This part carries a tool's end-position switches and closes its side wall. Origin on the wall's face: x across, y along the travel, z outward.

- Wall slot 16 mm wide, y −70.5 to −1.5, corners R4.5. Its mouth is 0.85 mm wider all round, 3.1 mm deep, for a 1.5 mm O-ring. An undercut runs 2 mm past the far end, z −8.1 to −6.3.
- Two sensors, 4.7 mm thick, heads centred at y −14.5 and −54.5, backs at z −5.8; screws 8.5 mm nearer the far end.
- One M4 screw in a 6 mm sleeve at (2.8, 3.6).
- Bonded electronics housing, x −4.8 to 21, y ±9; six sensor leads enter it.
- Plug elbow turning about the line y = 0, z = 12.1, centred at x −14.25: flats 8 mm from the axis, a 6 mm wide cam at 8.7 mm. It must click at 0 and 90°.
- Spatter, grease; 1,200 a year.

One piece has to locate, seal and click, which suits a moulding. PBT-GF30 is stiff and resists grease. The mould parts under the flange, and one slide forms the toe.

A hollow arm, 15.4 mm wide with 1.6 mm walls, fills the slot. Its 6 mm wide toe reaches 1.5 mm into the undercut with 0.1 mm of play up and down, so one screw at the other end holds the far sensor too. Between arm and rebate the O-ring has 1.15 mm, a squeeze of 0.35 mm. Bosses and rests set the sensors' height.

The 44 x 28 mm flange has its top at z = 3.8, leaving 0.3 mm under the elbow's flats. Two ribs, 18.4 mm apart, cradle the housing, and a window passes the leads.

A leaf, 8 mm wide and 1.6 mm thick, is cut free in the flange. The cam presses its nub down 0.6 mm at 15 mm from the root, a strain of 1.5 x 1.6 x 0.6 / 15² = 0.64%.

CAD program (CadQuery, mm):

```python
"""Cassette carrier."""

import cadquery as cq

EDGE = 0.4  # broken edges
STROKE = 40
WIDTH = 120
SLOT_W = 16
SLOT_FROM = 84
SLOT_TO = 153
SLOT_R = 4.5
REBATE = 0.85
YOKE_UP = 136
FLAG_UP = 4
FLAG_FACE_X = -48.5
CASSETTE_UP = 154.5
DRAFT = 1
WALL = 1.6
ROOT_R = 0.5
SKIRT_H, SKIRT_INSET = 1.6, 0.5
SKIRT_T, LID_IN = 1.2, 1  # the skirt's wall, and how far the lid dips into the rebate
FLANGE_W, FLANGE_FROM, FLANGE_TO, FLANGE_T, FLANGE_R = 44, -16.5, 11.5, 2.2, 1.5
FLANGE_Z = SKIRT_H + FLANGE_T
BLOCK_FROM = -4.8
BLOCK_TO = 21
BLOCK_W = 18
RIB_T, RIB_TOP, RIB_PLAY, GUSSETS = 1.5, 11.5, 0.2, (0, 8, 16)
FIX_AT = (2.8, 3.6)
SLEEVE_HOLE = 6.2
ARM_PLAY, ARM_DEPTH, CORE_INSET = 0.3, 8, 1.8
ARM_W = SLOT_W - 2 * ARM_PLAY
ARM_TO = SLOT_TO - CASSETTE_UP - ARM_PLAY
SLOT_END = SLOT_FROM - CASSETTE_UP
TOE_W = 6
TOE_IN = 1.5
TOE_RAMP = 0.7
WINDOW_AT, WINDOW_W, WINDOW_H = (1.5, -5.3), 7, 3.4  # way for the sensor leads
SENSOR_W = 8
SENSOR_T = 4.7
SENSOR_HOLE_Y = -8.5
SENSOR_GAP = 1
SENSOR_Z = -(WIDTH / 2 + FLAG_FACE_X) + SENSOR_GAP + SENSOR_T  # back of the heads
SENSOR_YS = [YOKE_UP + FLAG_UP - CASSETTE_UP - out for out in (0, STROKE)]
BOSS_D, PILOT_D, PILOT_DEPTH = 4.6, 1.8, 5.2
ELBOW_L = 15.5
JOURNAL_L = 1.7
ELBOW_X = BLOCK_FROM - JOURNAL_L - ELBOW_L / 2
LEAF_W, LEAF_L, LEAF_SLIT = 8, 15, 1  # a leaf in the flange clicks the elbow in at 0 and 90 degrees
NUB_Y, NUB_R = 1.2, 0.9  # the nub on its tip


def drafted(outline, z0, z1):
    """An outline (x0, x1, y0, y1, corner radius) at z0, narrowing by the mould's draft toward z1."""
    x0, x1, y0, y1, r = outline
    panel = cq.Sketch().rect(x1 - x0, y1 - y0)
    if r:
        panel = panel.vertices().fillet(r)
    plane = cq.Plane(
        origin=((x0 + x1) / 2, (y0 + y1) / 2, z0),
        xDir=(1, 0, 0),
        normal=(0, 0, 1 if z1 > z0 else -1),
    )
    return cq.Workplane(plane).placeSketch(panel).extrude(abs(z1 - z0), taper=DRAFT)


def gusset(length, height):
    web = cq.Workplane("YZ").polyline([(-length, 0), (0, 0), (0, height)]).close().extrude(RIB_T, both=True)
    return web.intersect(drafted((-RIB_T / 2, RIB_T / 2, -2 * length, length, 0), 0, height))


def slot_outline(grow):
    return (-SLOT_W / 2 - grow, SLOT_W / 2 + grow, SLOT_END - grow, SLOT_TO - CASSETTE_UP + grow, SLOT_R + grow)


def flange_outline(inset):
    return (inset - FLANGE_W / 2, FLANGE_W / 2 - inset, FLANGE_FROM + inset, FLANGE_TO - inset, FLANGE_R)


LEAF_ROOT, LEAF_TIP, LEAF_Z = NUB_Y - LEAF_L, NUB_Y + NUB_R + ROOT_R, SKIRT_H + WALL


def leaf(grow, thickness):
    return cq.Workplane("XY", origin=(ELBOW_X, LEAF_ROOT, SKIRT_H)).box(
        LEAF_W + 2 * grow, LEAF_TIP + grow - LEAF_ROOT, thickness, centered=(True, False, False)
    )


def toe():
    """Its ramp draws the arm's end down as the cassette is swung in."""
    tip, heel, sole = SLOT_END - TOE_IN, SLOT_END + ARM_PLAY + WALL / 2, -ARM_DEPTH
    return (
        cq.Workplane("YZ")
        .polyline([(tip, sole), (heel, sole), (heel, sole + WALL), (tip + TOE_RAMP, sole + WALL), (tip, sole + WALL - TOE_RAMP)])
        .close()
        .extrude(TOE_W / 2, both=True)
    )


half, ribs = ARM_W / 2, BLOCK_W / 2 + RIB_PLAY
floor = SKIRT_H - WALL

# the flange stands on it
skirt = drafted(flange_outline(SKIRT_INSET), SKIRT_H, 0).cut(
    drafted(flange_outline(SKIRT_INSET + SKIRT_T), 0, SKIRT_H)
)

core = (CORE_INSET - half, half - CORE_INSET, FLANGE_FROM + CORE_INSET, ARM_TO - CORE_INSET, SLOT_R - ARM_PLAY - CORE_INSET)
trough = (
    drafted(slot_outline(-ARM_PLAY - WALL), -ARM_DEPTH, floor)
    .faces(">Z")
    .edges()
    .fillet(ROOT_R)
    .union(drafted(core, floor - 2 * ROOT_R, SKIRT_H))
)

flange = drafted(flange_outline(0), SKIRT_H, FLANGE_Z).faces(">Z").edges().chamfer(2 * EDGE)

nub = (
    cq.Workplane("XY")
    .cylinder(LEAF_W, NUB_R)
    .rotate((0, 0, 0), (0, 1, 0), 90)
    .translate((ELBOW_X, NUB_Y, LEAF_Z))
)

carrier = (
    drafted(slot_outline(REBATE - ARM_PLAY), SKIRT_H, -LID_IN)
    .union(drafted(slot_outline(-ARM_PLAY), -LID_IN, -ARM_DEPTH))
    .union(skirt)
    .union(toe())
    .cut(trough)
    .union(flange)
    .cut(leaf(LEAF_SLIT, FLANGE_T))
    .union(leaf(0, WALL))
    .union(nub)
)

for y in (ribs, -ribs - RIB_T):  # the cradle that guards the block
    carrier = carrier.union(drafted((BLOCK_FROM, BLOCK_TO - 1, y, y + RIB_T, 0.5), FLANGE_Z, RIB_TOP))
web = gusset(-ribs - RIB_T / 2 - FLANGE_FROM - 2, RIB_TOP - FLANGE_Z - 1)
for x in GUSSETS:
    carrier = carrier.union(web.translate((x, -ribs - RIB_T / 2, FLANGE_Z)))

boss = (
    cq.Workplane(obj=cq.Solid.makeCone(BOSS_D / 2, BOSS_D / 2 + 0.1, floor - SENSOR_Z))
    .faces("<Z")
    .workplane()
    .hole(PILOT_D, PILOT_DEPTH)
)
for y in SENSOR_YS:  # a boss, a rest, and a cheek that the screw turns each sensor head against
    carrier = (
        carrier.union(boss.translate((0, y + SENSOR_HOLE_Y, SENSOR_Z)))
        .union(drafted((WALL / 2 - half, SENSOR_W / 2 - 1, y, y + RIB_T, 0), SKIRT_H, SENSOR_Z))
        .union(drafted((WALL / 2 - half, -SENSOR_W / 2, y, y + RIB_T, 0), SKIRT_H, -ARM_DEPTH))
    )

window = cq.Workplane("XY", origin=(*WINDOW_AT, SKIRT_H)).slot2D(WINDOW_W, WINDOW_H).extrude(FLANGE_T)
sleeve_hole = cq.Workplane("XY", origin=(*FIX_AT, SKIRT_H)).circle(SLEEVE_HOLE / 2).extrude(FLANGE_T)

result = carrier.cut(window).cut(sleeve_hole)
```
